A spring-applied rod lock is released by an annular air piston between a 58 mm cylinder and a fixed 25.94 mm sleeve. Take its front working face as datum. There it pushes a hardened ring, 48 to 51.4 mm in diameter, and seats a light spring 38 mm inside. It moves 2.5 mm forward and 3.5 mm back. The cylinder's floor is 13 mm behind the datum; beyond it a pocket reaches to 26 mm. In the pocket a 4 mm wide cam, its inner side 16.5 mm from the axis, pushes with about 510 N on a face 9 mm behind the datum. A bronze bush, 29 mm outside and 18 mm long, guides the piston. Lip seals are 58 x 50 x 4 and 26 x 32 x 4. Air reaches 1.0 MPa; 1,500 a year.

The 9 mm disc takes the outer seal and stays 0.5 mm off the cylinder's floor at full back travel. The bush needs more length than that, so a skirt runs back to 20.5 mm, inside the pocket. Its 31.5 mm outside passes the cam with 0.75 mm to spare.

The inner seal can't share the bush's length. It sits partly in a hub that stands 5 mm forward. At 37 mm diameter the hub also centres the light spring.

The cam's narrow line contact, estimated at 800 MPa, decides the material: 7075-T6, hard anodised, where softer aluminium would be dented. The skirt's wall round the bush is only 1.25 mm, which also favours a strong alloy.

Skirt, outside, bush seat and both seal grooves are turned in one chucking, so the seals run true to the bush. The hub and front face follow in soft jaws.

The part in FreeCAD (millimetres):

```python
"""Release piston."""

import FreeCAD as App
import Part
from FreeCAD import Vector

EDGE, LEAD = 0.3, 0.5                   # broken edge, lead-in
RELEASE_BORE = 58
GUIDE_D = 26
CUP_GROOVE_W = 4.5
RELEASE_T = 9
RELEASE_HUB_D = 37
RELEASE_HUB_L = 5
RELEASE_SKIRT_D, RELEASE_END = 31.5, 20.5
RELEASE_BUSH_OD, RELEASE_BUSH_L = 29, 18        # as long as the cam pushes off centre
RELEASE_OUTER_GROOVE, RELEASE_INNER_GROOVE = (50, 2.2, CUP_GROOVE_W), (32, -3.5, CUP_GROOVE_W)


def half_section(contour):
    """The closed contour as a face, ready to revolve about the z axis."""
    points = [Vector(d / 2, 0, z) for d, z in contour]
    return Part.Face(Part.makePolygon(points + points[:1]))


def ring_section(inner, outer, z, length):
    return half_section([(inner, z), (outer, z), (outer, z + length), (inner, z + length)])


def revolved(section):
    return section.revolve(Vector(0, 0, 0), Vector(0, 0, 1), 360)


def cut_groove(body, groove, surface):
    """A groove from the round face of diameter surface down to its root."""
    root, z, width = groove
    inner, outer = sorted((root, surface + (1 if surface > root else -1)))
    return body.cut(revolved(ring_section(inner, outer, z, width)))


RELEASE_D, RELEASE_HOLE = RELEASE_BORE - 0.2, GUIDE_D + 0.2
RELEASE_FRONT = [(RELEASE_HUB_D - 2 * EDGE, -RELEASE_HUB_L), (RELEASE_HUB_D, EDGE - RELEASE_HUB_L), (RELEASE_HUB_D, 0),
                 (RELEASE_D - 2 * LEAD, 0), (RELEASE_D, LEAD)]
RELEASE_REAR = [(RELEASE_D, RELEASE_T - LEAD), (RELEASE_D - 2 * LEAD, RELEASE_T), (RELEASE_SKIRT_D, RELEASE_T),
                (RELEASE_SKIRT_D, RELEASE_END - EDGE), (RELEASE_SKIRT_D - 2 * EDGE, RELEASE_END)]
RELEASE_INSIDE = [(RELEASE_HOLE + 2 * EDGE, -RELEASE_HUB_L), (RELEASE_HOLE, EDGE - RELEASE_HUB_L),
                  (RELEASE_HOLE, RELEASE_END - RELEASE_BUSH_L), (RELEASE_BUSH_OD, RELEASE_END - RELEASE_BUSH_L),
                  (RELEASE_BUSH_OD, RELEASE_END - EDGE), (RELEASE_BUSH_OD + 2 * EDGE, RELEASE_END)]

piston = revolved(half_section(RELEASE_FRONT + RELEASE_REAR + RELEASE_INSIDE[::-1]))
piston = cut_groove(piston, RELEASE_OUTER_GROOVE, RELEASE_D)
piston = cut_groove(piston, RELEASE_INNER_GROOVE, RELEASE_HOLE)

result = piston
Part.show(result)
```
